For transport our two spray arms fold back beside the tail tube, and something has to hold their tips there. Design one part for both arms.

Measure from the tail tube's axis, looking along it. A clamp on the tube offers a flat face, square to the tube, with two M3 threads 27.5 below the axis and 6.3 to each side.

The arms are 22 mm tubes with rubber end caps. Swung in freely, an arm crosses the plane of that face with its centre about 51 below the axis, coming from the outside inwards; it should rest about 39 to the side. Its tip, cap included, ends only about 3 mm behind that plane. A hand can spring a tip up by 20 mm.

Allow 20 N downwards from each arm on a rough road. It must release by hand, without loose pieces. 200 a year.

Two open hooks in one flat plate hold both arms without moving parts. I laser-cut it from 1.9 mm 7075.

Each hook is a V, open upwards, with a 9 mm radius at its bottom. The 22 mm tube therefore rests on the V's two sides, with its centre 39 out and about 48 below the axis. That is some 3 mm above its free height, so the arm's own spring holds it down. The outer lip ends 47 below the axis. To get in or out, the tip is lifted over it.

The hooks hang on slanting strips, 5 mm wide at the root and about 4 mm at the V. At their root 20 N with a 30 mm lever gives about 75 MPa, well within 7075. Two 3.4 mm holes take the M3 screws.

CAD program (build123d, mm):

```python
"""Arm hook. The tips of the folded spray arms are sprung over its lips."""

from build123d import *

CLEAR = {3: 3.4, 4: 4.5, 5: 5.5, 6: 6.6}
PLATE = 1.9
SLIT = 5.2
PINCH_Z = 27.5
EAR = 10
HOOK_DROP, HOOK_Y, HOOK_LIP = 66, 40, (56, -49)
SIDES = (-1, 1)


def outline(corners, radius=0):
    """A sketch through corners (x, y) or (x, y, radius)."""
    if sum(a[0] * b[1] - b[0] * a[1] for a, b in zip(corners, [*corners[1:], corners[0]])) < 0:
        corners = corners[::-1]
    with BuildSketch() as sketch:
        Polygon(*[c[:2] for c in corners], align=None)
        for c in corners:
            if r := c[2] if len(c) > 2 else radius:
                fillet(sketch.vertices().sort_by_distance((*c[:2], 0))[0], r)
    return sketch.sketch


HOOK_SCREWS = [(s * (EAR + SLIT / 2) / 2, -PINCH_Z) for s in SIDES]

y, z = HOOK_LIP
half = [(11, -PINCH_Z + 5, 2), (11, -PINCH_Z - 3, 2), (HOOK_Y, -HOOK_DROP, 9), (y - 3, z + 2, 1), (y, z, 1), (HOOK_Y + 0.5, -HOOK_DROP - 6, 12), (6, -PINCH_Z - 5, 3)]
with BuildPart() as hook:
    with BuildSketch():
        add(outline(half + [(-a, b, r) for a, b, r in half[::-1]]))
        with Locations(*HOOK_SCREWS):
            Circle(CLEAR[3] / 2, mode=Mode.SUBTRACT)
    extrude(amount=PLATE)

result = hook.part
```
